- Under each corner of a robot's deck, two upright plates from neighbouring legs come close together. This piece keeps them from leaning sideways.
- Datum: a screw's axis at the deck's underside, on the corner's centre line.
- Deck: one M5 screw from above, reaching 10 mm down.
- Plates: their facing sides are upright, each at 30° to the centre line and 9.5 mm from the datum, opening outward. Beside the datum they reach at least 48 mm down.
- Load: a leg stepping sideways pushes its plate against the tie with up to 1 kN, while the other leg is in the air.
- Exposed to rain.
- Quantity: 18 a year.

The gap is a wedge, so the tie is one too. Its flanks lie flat on both plates and pass the push from one leg's plate to the other. A spacer with parallel sides would touch only at its edges.

The body is 14 mm long on the centre line and 34 mm high. Each flank is then about 16 mm long, and 1 kN presses on it with 1,000 / (16 × 34) = 2 MPa. At the bottom a shelf 6 mm thick runs 15 mm further out.

One M5 thread, 14 mm deep, holds the tie to the deck. The flanks slant, so plates that press on both with 1 kN also squeeze the tie outward, with 2 × 1,000 × sin 30° = 1,000 N, and the screw must hold it. That shears the M5 with 1,000 / 14.2 = 70 MPa. A plate that leans is held at the deck and presses hardest low down, at worst on the tie's lower edge, 34 mm under the deck. The tie tips about its outer edge, 7 mm from the screw, which adds a pull of 1,000 × 34 / 7 = 4.9 kN. With the shear, that counts as √(4.9² + 3 × 1²) = 5.2 kN. A stainless M5 of class 70 yields at 6.4 kN, so it holds. There are 7 mm of metal between it and each flank, and 4.5 mm to the inner end.

It is milled standing from a 6061 block, so both flanks are cut in one set-up and their angle is true. Then it is turned over, faced and anodised.

The part in build123d (millimetres):

```python
"""Corner tie."""

import math
from build123d import *

HIP_HALF = 96
PLATE_T = 10
FORK_W = 44
PLATE_HALF = HIP_HALF + FORK_W / 2
TIE_R, TIE_H, TIE_SHELF = 275, 34, 6
M5_DEPTH = 14
DOWN = (Align.CENTER, Align.CENTER, Align.MAX)


def outline(corners):
    """A face through corners (x, y) or (x, y, r): r > 0 rounds the corner, r < 0 chamfers it."""
    points = []
    for k, (x, y, *r) in enumerate(corners):
        here = Vector(x, y)
        if r and r[0] < 0:
            points += [here - (Vector(*corners[n % len(corners)][:2]) - here).normalized() * r[0] for n in (k - 1, k + 1)]
        else:
            points.append(here)
    face = Face(Wire.make_polygon(points))
    for x, y, *r in corners:
        if r and r[0] > 0:
            face = face.fillet_2d(r[0], [face.vertices().sort_by_distance((x, y, 0))[0]])
    return face if face.normal_at().Z > 0 else -face


def both_sides(half):
    return half + [(x, -y, *r) for x, y, *r in reversed(half)]


def tie_outline(start, end):
    """The wedge between the plates of two legs."""
    half = lambda x: ((TIE_R + x) / 2 - PLATE_HALF - PLATE_T) / math.cos(math.radians(30))
    return outline(both_sides([(start, half(start), 1), (end, half(end), 1)]))


with BuildPart() as tie:
    extrude(tie_outline(-7, 7), -TIE_H)
    extrude(Pos(0, 0, -TIE_H) * tie_outline(-7, 22), TIE_SHELF)
    Cylinder(2.5, M5_DEPTH, align=DOWN, mode=Mode.SUBTRACT)

result = tie.part
```
